Two a year: a cover for the front and sides of a small walking robot's pelvis, which also carries two motor driver boards and ties down the front of the deck above. With zero on the centre line of its top face, 25.7 mm behind the front, and the hip pitch axis 4.5 mm to the rear, M2.5 screws come down from the chassis at 43 mm to either side, 12.3 and 21 mm to the rear, and from the deck at 31.8 mm to either side, 7.5 mm forward, the last with up to 34 N of pull each; the deck's front edge is folded down and stands on the top face from 16.7 to 18.2 mm forward, within 37 mm of the middle; two servos pass up through it, within 37.5 mm of the middle and from 0.5 mm forward to the rear. The boards stand upright near the front, 46 x 30 mm with a tab 22 mm high that reaches 2.5 mm further outward, and with M2 holes on 40 x 24 mm, centred 27.8 mm to either side and 17.4 mm down, and inside each flank a cable runs forward to a plug that stands 4.5 mm out of the servo's side.

The cover needs a front, two sides and a top that joins them, so I fold all of it from one blank of 1.5 mm 5052 aluminium. That gives a stiff shell without welds or corner joints.

The front is 105 mm wide and 33.5 mm high, enough to stand before both boards but for their tabs, which reach 0.8 mm past its edges and end 0.7 mm from the wings, and has eight 2.2 mm holes for their screws. The side wings are 22 mm high and start 10.2 mm behind the front, so the three bends never meet in a corner. They are 108 mm apart inside, which leaves a channel for the cables beside the servos.

The top is cut away over 76.4 mm, open to the rear: 0.7 mm clear of each servo, and the cover slides on from the front with the servos in place. What is left are two arms and a front bridge with a 50 x 15 mm window. The deck's folded edge spans this window and stands on the 12 mm beyond either end of it, straight in front of the screws that tie the deck down.

Screws arrive from above and the sheet is too thin for a good M2.5 thread, so six 4.2 mm holes take clinch nuts.

The part in FreeCAD (millimetres):

```python
"""Pelvis cover."""

import math
import FreeCAD as App
import Part
from FreeCAD import Vector

SHEET = 1.5
M2, M25, M3 = 2.0, 2.5, 3.0
CLEAR = {M2: 2.2, M25: 2.7, M3: 3.4}
CLINCH_HOLE = 4.2
COVER_WINDOWS = [(0, -12.5, 50, 15)]
COVER_Z, COVER_FRONT, COVER_X, COVER_H = 282, -25.7, 52.5, 33.5
WING_FRONT, WING_REAR, WING_H = -15.5, 34, 22
COVER_OPENING = (38.2, -2.5)  # half width and front edge of the roll servos' room
COVER_SCREWS = [(x, y) for x in (-43, 43) for y in (12.3, 21)]  # from the chassis
DRIVER_X = 27.8
DRIVER_Z = 264.6
DRIVER_HOLES = [(x, y) for x in (-20, 20) for y in (-12, 12)]
HOLDER_X = 37.3
HOLDER_Y = -7.5
HOLDER_HOLES = [(-5.5, 0), (5.5, 0)]


def chained(corners):
    """A face from corners (start, middle, end) that are arcs or points, joined by straight lines."""
    edges = []
    for (start, middle, end), following in zip(corners, corners[1:] + corners[:1]):
        if (start - end).Length > 1e-6:
            edges.append(Part.Arc(start, middle, end).toShape())
        if (end - following[0]).Length > 1e-6:
            edges.append(Part.LineSegment(end, following[0]).toShape())
    return Part.Face(Part.Wire(edges))


def rounded(*points):
    """A polygon through (x, y) or (x, y, corner radius)."""
    corners = []
    for before, here, after in zip(points[-1:] + points[:-1], points, points[1:] + points[:1]):
        p, r = Vector(*here[:2]), here[2] if len(here) > 2 else 0
        a, b = (Vector(*before[:2]) - p).normalize(), (Vector(*after[:2]) - p).normalize()
        half = math.acos(a.dot(b)) / 2
        corners.append((p + a * (r / math.tan(half)), p + (a + b).normalize() * (r / math.sin(half) - r), p + b * (r / math.tan(half))))
    return chained(corners)


def mirrored(*half):
    """A polygon that is symmetric about its y axis, from its right half."""
    return rounded(*half, *[(-p[0], *p[1:]) for p in reversed(half)])


def box_outline(w, h, r):
    return mirrored((w / 2, -h / 2, r), (w / 2, h / 2, r))


def channel(span, depth, t):
    """Section of a folded U that stands on y = 0, span wide inside."""
    return mirrored((span / 2 + t, 0, 2 * t), (span / 2 + t, depth), (span / 2, depth), (span / 2, t, t))


def angle_section(leg, depth, t):
    """Section of a folded L with its heel at the origin; leg and depth carry their signs."""
    a, b = math.copysign(t, leg), math.copysign(t, depth)
    return rounded((0, 0, 2 * t), (leg, 0), (leg, b), (a, b, t), (a, depth), (0, depth))


def lightening(sizes):
    return [box_outline(w, h, 2).translated(Vector(x, y, 0)) for x, y, w, h in sizes]


def driver_screws():
    return [(s * DRIVER_X + x, DRIVER_Z + z) for s in (-1, 1) for x, z in DRIVER_HOLES]


def holder_screws(k):
    """Screws of the two battery holders on the deck. The inner pair (0) goes on through spacers into the cover, and ties the deck's front down; the outer pair (1) ends in the deck."""
    return [(s * (HOLDER_X + HOLDER_HOLES[k][0]), HOLDER_Y + HOLDER_HOLES[k][1]) for s in (1, -1)]


def corner_edges(shape, z):
    """The edges across the sheet at the height z."""
    return [e for e in shape.Edges if abs(e.CenterOfMass.z - z) < 1e-4 and abs(e.Length - SHEET) < 1e-4]


opening, edge = COVER_OPENING

# top and wings
section = channel(2 * (COVER_X + SHEET), WING_H, SHEET)
section.Placement = App.Placement(Vector(0, WING_FRONT, 0), App.Rotation(Vector(1, 0, 0), -90))
wings = section.extrude(Vector(0, WING_REAR - WING_FRONT, 0))
wings = wings.makeFillet(1.5, corner_edges(wings, -WING_H))

# front
section = angle_section(WING_FRONT - COVER_FRONT, -COVER_H, SHEET)
section.Placement = App.Placement(Vector(-COVER_X, COVER_FRONT, 0), App.Rotation(Vector(1, 1, 1), 120))
front = section.extrude(Vector(2 * COVER_X, 0, 0))
front = front.makeFillet(2, corner_edges(front, -COVER_H))

cover = wings.fuse(front).removeSplitter()

# openings and holes
outlines = [mirrored((opening, edge, 3), (opening, WING_REAR + 1))] + lightening(COVER_WINDOWS)
cuts = [outline.extrude(Vector(0, 0, -SHEET)) for outline in outlines]
cuts += [Part.makeCylinder(CLINCH_HOLE / 2, SHEET, Vector(x, y, -SHEET)) for x, y in COVER_SCREWS + holder_screws(0)]
cuts += [Part.makeCylinder(CLEAR[M2] / 2, SHEET, Vector(x, COVER_FRONT, z - COVER_Z), Vector(0, 1, 0)) for x, z in driver_screws()]

result = cover.cut(cuts).removeSplitter()
Part.show(result)
```
